A mower's floating shell stands on levers that lean when it hits something. This part closes the well of one lever and limits its lean. Heights are from the flat pad round the well, on its axis.

1. Well: 22.9 mm across at its mouth, 22.4 mm at -19. The lever's 22 mm ball sits there with its centre at -19. It may rise about 1 mm, no more than 1.5.
2. Lever: 9 mm round shank; its head is 54 mm above the ball's centre and may move 10 mm any way.
3. Collision: 125 N sideways at the head.
4. Spring: 28 mm outside, 24.4 inside, lower end at 3, pressing with 12 N.
5. Rubber boot: cuff bore 20.4 mm, gripping edge 1.5 mm high, from 4.5 up.
6. Two 2.9 mm screws, 17 mm each side.

Outdoors. 40,000 a year.

Ten millimetres at the head is asin(10 / 54) = 10.7 degrees of lean. The cap's bore is a cone at that angle, so the shank lands along a line and not on an edge. The collision reaches it with up to 125 x 54 / 19 = 355 N. The cone therefore bears inside the flange and the thick collar above it. Higher up the bore opens, so the thin boot spigot stays clear of the shank.

A sleeve runs down to -10.3, where its rim lets the ball rise 1.2 mm and then holds it.

The flange is a 3 mm rhombus, just wide enough for spring and screws. A 24 mm step centres the spring. Above it a 21.6 mm spigot stretches the boot's cuff by 6%, and a 0.2 mm barb keeps it down.

Injection-moulded PA6 is tough under the blow and slides well on the shank. It also gives enough to strip that low barb from the mould without a slide.

The model, in build123d:

```python
"""Tilt cap."""

import math
from build123d import *

SIDES = (1, -1)  # left, right
SMALL_CLEAR = 3.2
DRAFT = 1
DECK_Z = 210
REAR_POST = (-62, 122, DECK_Z, 1.1)
POST_PIVOT = -19
POST_LENGTH = 54
POST_EARS = 17
PIVOT_BALL = 22
POST_CAP = 3
BUMP = 10
SPRING_PILOT = 24
TILT_SPRING = (28, 1.8)
POST_SHANK = 9
CAP_SPIGOT, CAP_BARB = 10.8, 0.2  # the radius that takes the boot's cuff, and the barb on it
CUT = Mode.SUBTRACT


def outline(points, radius=0, grow=0):
    """An anticlockwise polygon with round corners, grown all round."""
    ring = [Vector(p) for p in points]
    if sum(a.cross(b).Z for a, b in zip(ring, ring[1:] + ring[:1])) < 0:
        ring.reverse()
    corners = []
    for a, p, b in zip(ring[-1:] + ring[:-1], ring, ring[1:] + ring[:1]):
        u, v = (p - a).normalized(), (b - p).normalized()
        turn, out = math.atan2(u.cross(v).Z, u.dot(v)), Vector(u.Y + v.Y, -u.X - v.X).normalized()
        tip, r = p + out * (grow / math.cos(turn / 2)), radius and radius + grow * math.copysign(1, turn)
        reach = r * abs(math.tan(turn / 2))
        corners.append((tip - u * reach, tip - out * math.copysign(r / math.cos(turn / 2) - r, turn), tip + v * reach))
    edges = []
    for corner, following in zip(corners, corners[1:] + corners[:1]):
        edges += [Edge.make_three_point_arc(*corner)] if radius else []
        edges.append(Edge.make_line(corner[2], following[0]))
    return Face(Wire(edges))


def drafted(face, z0, z1, draft):
    """The face extruded from z0 to z1, narrowing on the way."""
    solid = extrude(face, abs(z1 - z0), dir=(0, 0, 1), taper=draft, mode=Mode.PRIVATE).solid()
    return Pos(0, 0, z0) * (solid if (z1 > z0) == (solid.center().Z > 0) else solid.mirror(Plane.XY))


def prism(points, z0, z1, radius=0, grow=0, draft=DRAFT, edge=0, mode=Mode.ADD):
    """A drafted extrusion of an outline; edge rounds its far end."""
    solid = drafted(outline(points, radius, grow), z0, z1, draft)
    add(solid.fillet(edge, solid.edges().group_by(Axis.Z)[-1 if z1 > z0 else 0]) if edge else solid, mode=mode)


def turned(*profile, fillets=(), mode=Mode.ADD):
    """A revolve of (r, z) points about Z; fillets: (point's number, radius)."""
    with BuildSketch(Plane.YZ) as section:
        Polygon(*profile, align=None)
        for k, radius in fillets:
            fillet(section.vertices().sort_by_distance((*profile[k], 0))[0], radius)
    add(revolve(section.sketch, Axis.Z, mode=Mode.PRIVATE), mode=mode)


def post(d, z0, z1, draft=0.0, mode=Mode.ADD):
    """A pin or boss, d across at z0, that narrows toward z1."""
    turned((0, z0), (d / 2, z0), (d / 2 - abs(z1 - z0) * math.tan(math.radians(draft)), z1), (0, z1), mode=mode)


def bore(d, z0, z1, draft=0.0):
    post(d, z0, z1, draft, CUT)


POST_TILT = math.asin(BUMP / POST_LENGTH)
CAP_SHOULDER, CAP_CATCH, CAP_TOP = POST_CAP + 1.5, POST_CAP + 3, POST_CAP + 4


def cap_cone(z):
    """The radius at height z of the cone on which a leaning post's shank stops."""
    return (z - POST_PIVOT) * math.tan(POST_TILT) + POST_SHANK / 2 / math.cos(POST_TILT) + 0.1


lift = REAR_POST[3]

lip, pilot_r, spigot = cap_cone(0) - 0.2, SPRING_PILOT / 2, CAP_SPIGOT
spring, stop = TILT_SPRING[0] / 2, POST_PIVOT + lift + math.sqrt((PIVOT_BALL / 2) ** 2 - lip ** 2) + 0.1
with BuildPart() as cap:
    prism([(POST_EARS + 9, 0), (0, spring + 6), (-POST_EARS - 9, 0), (0, -spring - 6)], 0, POST_CAP, 4.5)
    turned((0, stop), (PIVOT_BALL / 2 - 0.2, stop), (PIVOT_BALL / 2, 0), (pilot_r, 0), (pilot_r - 0.2, CAP_SHOULDER), (spigot + CAP_BARB, CAP_SHOULDER),
           (spigot, CAP_SHOULDER + CAP_BARB), (spigot, CAP_CATCH), (spigot + CAP_BARB, CAP_CATCH + CAP_BARB), (spigot, CAP_TOP), (0, CAP_TOP))
    turned((0, stop), (lip, stop), (cap_cone(0), 0), (cap_cone(CAP_SHOULDER), CAP_SHOULDER), (cap_cone(CAP_TOP) + 0.2, CAP_TOP), (0, CAP_TOP), mode=CUT)  # the thin spigot stays clear of the shank
    with Locations(*[(side * POST_EARS, 0) for side in SIDES]):
        bore(SMALL_CLEAR, 0, POST_CAP)

result = cap.part
```
